Two battery cells stand on edge in a tray and need holding down, and steadying at the top, in a robot that sometimes runs into things. Production is 2,000 a year.

Zero is the middle of the pair along the robot, the robot's centre line across it, and the cells' top face. The pair is 28 thick along the robot and runs across from -53 to 44. Insulation over the terminals starts at 39 and is 0.5 high. The tray's rim is 8 below zero.

Foam pads 3 thick go on the cells and should be squeezed by 1. Two posts with M3 inserts stand at ±61 across and 3 to the rear, their tops 2 above zero. The robot's lid is 4 above zero. At the posts, rings under it reach down to 3 above zero and rest on this part, with up to about 25 N each when someone leans on the lid's middle. The rings are 12 across outside and 9 inside, sit 1 behind the posts' centres, and are hollow up to 5 above zero for the screws' heads.

In a crash the cells push fore and aft with 11 N. The battery must come out with common hand tools.

Two jobs, pressing down and steadying fore and aft, suit a shallow channel turned over the cells' tops. It is laser-cut from 1 mm galvanised steel, and both flanges are folded.

The web lies level with the posts' tops, 2 above the cells, which squeezes the 3 mm foam by the 1 mm asked. Inside, the channel is 29 wide and leaves 0.5 on each side of the pair. The flanges are 9 deep, so they hold the top 7 mm of the cells and end 1 above the tray's rim.

The channel is 76 long and stops at 38, just short of the terminals' insulation. From there only flat ears, 12 wide, run on to the posts; they pass 1.5 above the insulation. The ears sit 3 off the channel's middle, as the posts do, and have a 3.4 hole at each end. Two screws release the strap.

CAD program (FreeCAD, mm):

```python
"""Rear strap. x runs across the robot, y to the rear; z = 0 is the web's underside, 2 above the cells' top face."""

import math

import FreeCAD as App
import Part
from FreeCAD import Vector

m3_clear = 3.4
cell_t = 14
block_y = 71
post_x, post_ys = 61, (-52, 60)  # posts that carry the straps and the deck
blocks = [(3, -block_y + 1.5 * cell_t), (2, block_y - cell_t)]  # cells in each block, and its middle
strap_l, strap_w, strap_t, strap_r, strap_play, channel_l, channel_depth = 132, 12, 1, 1, 0.5, 76, 9


def web_w(cells):
    """A strap's width between its bends."""
    return cells * cell_t + 2 * (strap_play - strap_r)


def strap_web(cells, middle_y):
    """A strap's flat top with its two ears; y = 0 is the middle of its block."""
    w = web_w(cells)
    ear_y = post_ys[middle_y > 0] - middle_y
    web = Part.makeBox(channel_l, w, strap_t, Vector(-channel_l / 2, -w / 2, 0))
    ears = Part.makeBox(strap_l, strap_w, strap_t, Vector(-strap_l / 2, ear_y - strap_w / 2, 0))
    web = web.fuse(ears).removeSplitter()
    # the ears' outer corners and their roots at the channel
    corners = [
        e for e in web.Edges
        if e.BoundBox.ZLength > strap_t / 2 and abs(e.CenterOfMass.y) < w / 2 - 1
    ]
    web = web.makeFillet(3, corners)
    holes = [Part.makeCylinder(m3_clear / 2, strap_t + 2, Vector(x, ear_y, -1)) for x in (-post_x, post_x)]
    return web.cut(holes)


def make_strap(cells, middle_y):
    """A channel that presses a block of cells down and holds its top fore and aft."""
    x, y = -channel_l / 2, web_w(cells) / 2
    outer_r = strap_r + strap_t
    c = math.sqrt(0.5)

    top_out = Vector(x, y, strap_t)
    bend_out = Vector(x, y + outer_r, -strap_r)
    foot_out = Vector(x, y + outer_r, -channel_depth)
    foot_in = Vector(x, y + strap_r, -channel_depth)
    bend_in = Vector(x, y + strap_r, -strap_r)
    top_in = Vector(x, y, 0)
    profile = Part.Wire([
        Part.Arc(top_out, Vector(x, y + outer_r * c, -strap_r + outer_r * c), bend_out).toShape(),
        Part.LineSegment(bend_out, foot_out).toShape(),
        Part.LineSegment(foot_out, foot_in).toShape(),
        Part.LineSegment(foot_in, bend_in).toShape(),
        Part.Arc(bend_in, Vector(x, y + strap_r * c, -strap_r + strap_r * c), top_in).toShape(),
        Part.LineSegment(top_in, top_out).toShape(),
    ])
    side = Part.Face(profile).extrude(Vector(channel_l, 0, 0))
    other_side = side.mirror(Vector(0, 0, 0), Vector(0, 1, 0))
    return strap_web(cells, middle_y).multiFuse([side, other_side]).removeSplitter()


result = make_strap(*blocks[1])
Part.show(result)
```
